- Closes the outer end of a level bracket that holds a cable chain, and passes a bolt's clamping force into it.
- The bracket is a rectangular tube, 60 x 100 mm outside, 3 mm wall, 3 mm outer corners. One of its 100 mm sides is cut open for 38 mm at this end.
- A spacer tube, 14 mm outside with 2.5 mm wall, stands in the middle of the bracket and ends level with it.
- One M8 cap screw with a 13 mm head runs through the spacer's middle and holds everything to the machine.
- Visible from the front; the bracket is painted blue.
- 40 a year, for use indoors.

The end needs a lid that also works as a washer. A moulded plug would close the tube but couldn't carry the screw, so I use a flat plate clamped under the screw's head.

It is 60 x 100 mm with 3 mm corners, the same outline as the tube, so the joint looks like one body. The 9 mm hole sits in the centre. The 13 mm head lies over the 14 mm spacer, so most of the screw's force goes straight down the spacer and doesn't dish the plate. For that reason 3 mm of 6061-T6 is enough, and it also bridges the 38 mm gap in the tube's side without support.

The blank is laser-cut, tumbled to break its edges, and powder-coated blue with the bracket. It has no front or back, so it can't be fitted the wrong way round.

CAD program (CadQuery, mm):

```python
"""Bracket cap."""

import cadquery as cq

TUBE_X = (-165, -105)
TUBE_Z = (350, 450)
TUBE_WALL = 3
TUBE_SIZE = (TUBE_X[1] - TUBE_X[0], TUBE_Z[1] - TUBE_Z[0])
CLEARANCE = {2: 2.4, 3: 3.4, 4: 4.5, 5: 5.5, 6: 6.6, 8: 9, 10: 11, 12: 13.5, 16: 17.5, 20: 22}

cap = (
    cq.Workplane("XY")
    .rect(*TUBE_SIZE)
    .extrude(TUBE_WALL)
    .edges("|Z")
    .fillet(TUBE_WALL)
    .faces(">Z")
    .workplane(origin=(0, 0, 0))
    .hole(CLEARANCE[8])
)

result = cap
```
